A metal cover closes and earths the terminal box on top of a motor, to IP54, and carries the supply cable's gland: M16 × 1.5, 22 mm across corners, pointing to one side and clear of the housing top 0.95 mm below the cover's rim, with a soft gasket in the gap. Six live studs, with their nuts and washers, reach 14.2 mm above the rim, within 18.5 mm of both centrelines and no nearer than 7.9 mm to a cover screw's axis or 19 mm to the earth screw's, and need 2.5 mm of air all round at up to 285 V. The housing offers a flat about 57 mm wide, two M4 threads at opposite corners, 21.5 mm from both centrelines, and an earth wire with an M3 lug at a third corner; the cover may stand 30 mm high. Fitters remove it with a screwdriver, and 3,000 are needed a year.

Bosses, a thick place for a thread and thin walls in one piece suit die casting in A380, and 3,000 a year can carry the die. The box is 58 mm square and 20.5 mm high, with 2.5 mm walls that lean 8° so that it leaves the die easily.

The roof's inside is 18 mm above the rim, which gives the studs 3.8 mm of air. The nearest screw boss has a radius of 4.8 mm at the height of their washers, and leaves these 3.1 mm. The gland's hole is centred 10.25 mm up and square to the leaning wall, so a 22 mm gland just clears the housing. There the wall is thickened to 5 mm, over three turns of thread.

Two corner bosses take countersunk M4 screws, flush with the roof. Their holes are cored with a taper and then drilled to 4.5 mm. A third boss, ending 9 mm above the rim, has a blind M3 thread for the earth wire, so it opens no leak. A raised frame of 0.3 mm on the roof marks the place for a badge.

The model, in FreeCAD:

```python
"""Terminal cover."""

import FreeCAD as App
import Part
from FreeCAD import Vector
from math import copysign, cos, radians, sin, tan

M3 = 3
BOND_DEPTH = 6
BOX = 58
BOX_H = 20.5
BOX_TAPER = 8
BOX_R = 3.5
BOX_EDGE = 1
BOX_WALL, BOSS_R, CORE_DRAFT, CORED_DS = 2.5, 4.5, 2, (5.9, 4.1)
PAD_L, PAD_W, PAD_H, PAD_R, PAD_RIM = 34, 9.5, 0.3, 2.5, 1  # raised frame of the badge
SCREW_OFFSET, SCREW_HEAD = 21.5, 7.5
SCREW_CLEAR = 4.5
SCREW_RIM = 0.25
SINK_D = SCREW_HEAD + 2 * SCREW_RIM
COVER_HOLES = [(SCREW_OFFSET, -SCREW_OFFSET), (-SCREW_OFFSET, SCREW_OFFSET)]
ENTRY_M = 16
ENTRY_Z = BOX_H / 2
ENTRY_L = 5
BOND_AT, BOND_Z, BOND_R = (SCREW_OFFSET, SCREW_OFFSET), 9, 3  # boss for the earth bond
ENTRY_PAD = 22
ENTRY = Vector(0, BOX / 2 - ENTRY_Z * tan(radians(BOX_TAPER)), ENTRY_Z)
ENTRY_DIR = Vector(0, -cos(radians(BOX_TAPER)), -sin(radians(BOX_TAPER)))  # into the box


def drafted_box(size, height):
    """A square block on z = 0 whose sides lean inwards by BOX_TAPER."""
    low = size / 2
    top = low - height * tan(radians(BOX_TAPER))
    wedge = Part.makeWedge(-low, 0, -low, -top, -top, low, height, low, top, top)
    return wedge.rotated(Vector(0, 0, 0), Vector(1, 0, 0), 90)


def rounded_rectangle(centre, width, length, radius):
    """A wire parallel to XY, with rounded corners."""
    a, b = width / 2 - radius, length / 2 - radius
    arcs = [
        Part.makeCircle(radius, centre + Vector(x, y, 0), Vector(0, 0, 1), 90 * i, 90 * i + 90)
        for i, (x, y) in enumerate([(a, b), (-a, b), (-a, -b), (a, -b)])
    ]
    edges = []
    for i, arc in enumerate(arcs):
        following = arcs[(i + 1) % 4]
        edges += [arc, Part.makeLine(arc.Vertexes[-1].Point, following.Vertexes[0].Point)]
    return Part.Wire(edges)


def flared_block(centre, width, length, radius, taper):
    """A rounded block of height BOX_H that widens upwards by the taper angle."""
    grow = BOX_H * tan(radians(taper))
    low = rounded_rectangle(centre, width, length, radius)
    top = rounded_rectangle(
        centre + Vector(0, 0, BOX_H), width + 2 * grow, length + 2 * grow, radius + grow
    )
    return Part.makeLoft([low, top], True, True)


def cover_casting():
    """The cap as cast: two cored screw bosses, a boss for the earth bond, and a thick place for the cable entry."""
    depth = BOX_H - BOX_WALL
    cap = drafted_box(BOX, BOX_H)
    cap = cap.makeFillet(BOX_R, [e for e in cap.Edges if e.BoundBox.ZLength > 1])
    cap = cap.makeFillet(BOX_EDGE, [e for e in cap.Edges if e.CenterOfMass.z > BOX_H - 0.01])

    top = Vector(0, 0, BOX_H)
    rise = Vector(0, 0, PAD_H)
    pad = Part.Face(rounded_rectangle(top, PAD_W, PAD_L, PAD_R)).extrude(rise)
    inside = rounded_rectangle(top, PAD_W - 2 * PAD_RIM, PAD_L - 2 * PAD_RIM, PAD_R - PAD_RIM)
    pad = pad.cut(Part.Face(inside).extrude(rise))
    cap = cap.fuse(pad).removeSplitter()

    room = drafted_box(BOX - 2 * BOX_WALL, depth)
    for (x, y), z, r in [*[(at, 0, BOSS_R) for at in COVER_HOLES], (BOND_AT, BOND_Z, BOND_R)]:
        centre = Vector(x + copysign(r, x), y + copysign(r, y), z)
        room = room.cut(flared_block(centre, 4 * r, 4 * r, r, CORE_DRAFT))
    room = room.cut(flared_block(Vector(0, BOX / 2, 0), ENTRY_PAD, 2 * ENTRY_L, BOX_EDGE, BOX_TAPER))
    room = room.removeSplitter()
    room = room.makeFillet(BOX_EDGE, [e for e in room.Edges if e.CenterOfMass.z > 1])
    cap = cap.cut(room)

    for x, y in COVER_HOLES:
        cap = cap.cut(Part.makeCone(CORED_DS[0] / 2, CORED_DS[1] / 2, BOX_H, Vector(x, y, 0)))
    return cap.removeSplitter()


cover = cover_casting()
sink_depth = (SINK_D - SCREW_CLEAR) / 2  # 90 degree countersink
for x, y in COVER_HOLES:
    cover = cover.cut(Part.makeCylinder(SCREW_CLEAR / 2, BOX_H, Vector(x, y, 0)))
    cover = cover.cut(
        Part.makeCone(SCREW_CLEAR / 2, SINK_D / 2, sink_depth, Vector(x, y, BOX_H - sink_depth))
    )
cover = cover.cut(Part.makeCylinder(ENTRY_M / 2, 2 * ENTRY_L, ENTRY, ENTRY_DIR))
cover = cover.cut(Part.makeCylinder(M3 / 2, BOND_DEPTH, Vector(*BOND_AT, BOND_Z)))

result = cover.removeSplitter()
Part.show(result)
```
